- Turns a robot's arm at the shoulder, from −45 to 180°, at half the speed of its servo.
- Datum: the gear's servo-side face; distances run outward along the shoulder axis.
- Pinion: 32 teeth, module 1.25, 20°, spanning −1 to 9 mm, with its axis 60 mm away.
- Arm shaft: 25.01 mm thick, end face at 10 mm. On an 18.5 mm circle that face has two tight holes, for a 3 mm dowel at 0° and a 3 mm diamond pin at 180°, and M3 threads at 60, 120, 240 and 300°.
- A bearing's inner ring, 25 mm bore, begins at 17 mm.
- A cable sleeve of 11.9 mm runs through the middle.
- The frame's cheek, from 12 to 17 mm, has a 34 mm hole and a curved slot out to radius 25.5, whose ends limit the swing.
- Torque: 20 N m at peak. 2,000 a year.

Half speed from 32 teeth means 64, with a pitch radius of 40 mm. The peak of 20 N m is then 500 N at the tooth. On an 8 mm face that bends the root with roughly 500 / (8 × 1.25 × 0.42) = 119 MPa, so I use C45 steel, hobbed and hardened at the teeth.

The torque doesn't rely on screws. Two 3 mm pins share it, 20 / 0.0185 = 1,080 N each. Their holes here are a slip fit, so the gear comes off while the pins stay in the shaft. Four screws only hold it on.

A 28.8 mm hub passes through the cheek and ends at 17 mm, against the bearing's inner ring. Its socket, 25.05 mm wide and 7 deep, centres the gear on the shaft. The 12.5 mm bore clears the sleeve.

A 6 mm hole at radius 22 takes a stop pin, which runs in the cheek's slot. Five 16 mm holes save about 60 g; the sixth place stays solid round that pin.

CAD program (CadQuery, mm):

```python
"""Shoulder gear."""

import math
import cadquery as cq

CLEAR = {2: 2.4, 3: 3.4, 4: 4.5, 5: 5.5, 6: 6.6, 12: 12.5}
DOWEL = 3
REAM = 0.02
SLIP = DOWEL + REAM
SMALL_BEARING = (25, 37, 7)
MODULE = 1.25
SHOULDER_GEAR = 64
BACKLASH = 0.06
FACE_W = 8
SERVO_OUT = 8
SWING_PIN = (6, 16)
SWING_PIN_R = 22
CHEEK_X = 150
SWING_FACE_X, SHAFT_X, SHAFT_PCD = 124, (143, 227), 18.5


def polar(r, angle):
    return r * math.cos(math.radians(angle)), r * math.sin(math.radians(angle))


def circle_of(pcd, count, first=45):
    return [polar(pcd / 2, first + 360 * k / count) for k in range(count)]


def teeth(count):
    """The outline of a spur gear, 20 degrees, with a tooth on +x."""
    pitch, alpha = MODULE * count / 2, math.radians(20)
    base, root, tip = pitch * math.cos(alpha), pitch - 1.25 * MODULE, pitch + MODULE

    def half(r):
        p = math.acos(min(base / r, 1))
        return math.degrees((math.pi * MODULE / 2 - BACKLASH) / 2 / pitch + math.tan(alpha) - alpha - math.tan(p) + p)

    low, step = pitch - MODULE, 360 / count
    foot = half(low) + math.degrees(0.25 * MODULE / root)
    profile = cq.Workplane("XY").moveTo(*polar(root, -foot))
    for k in range(count):
        mid = k * step
        if k:
            profile = profile.lineTo(*polar(root, mid - foot))
        profile = (
            profile.lineTo(*polar(low, mid - half(low)))
            .threePointArc(polar(pitch, mid - half(pitch)), polar(tip, mid - half(tip)))
            .lineTo(*polar(tip, mid + half(tip)))
            .threePointArc(polar(pitch, mid + half(pitch)), polar(low, mid + half(low)))
            .lineTo(*polar(root, mid + foot))
        )
    return profile.close()


SEAT = SMALL_BEARING[0] / 2 + 0.005

GEAR_X = SWING_FACE_X + SERVO_OUT + 1
GEAR_WEB, GEAR_HUB = SHAFT_X[0] - GEAR_X, CHEEK_X - GEAR_X

SHAFT_DOWELS = circle_of(SHAFT_PCD, 2, 0)
SHAFT_SCREWS = circle_of(SHAFT_PCD, 2, 60) + circle_of(SHAFT_PCD, 2, 120)

hub = cq.Workplane("XY").circle(14.4).extrude(GEAR_HUB)

gear = (
    teeth(SHOULDER_GEAR)
    .extrude(FACE_W)
    .union(hub)
    .faces(">Z").workplane()
    .cboreHole(2 * 6.25, 2 * (SEAT + 0.02), GEAR_HUB - GEAR_WEB)
)
gear = gear.faces("<Z").edges(cq.selectors.NearestToPointSelector((0, 0, 0))).chamfer(0.5)
gear = gear.faces(">Z").edges(cq.selectors.RadiusNthSelector(0)).chamfer(0.3)

result = (
    gear
    .faces(">Z").workplane(origin=(0, 0, 0)).pushPoints(SHAFT_SCREWS).hole(CLEAR[3])
    .faces(">Z").workplane(origin=(0, 0, 0)).pushPoints(SHAFT_DOWELS).hole(SLIP)
    .faces(">Z").workplane(origin=(0, 0, 0)).pushPoints(circle_of(50, 6, 0)[1:]).hole(16)
    .faces(">Z").workplane(origin=(0, 0, 0)).pushPoints([(SWING_PIN_R, 0)]).hole(SWING_PIN[0])
)
```
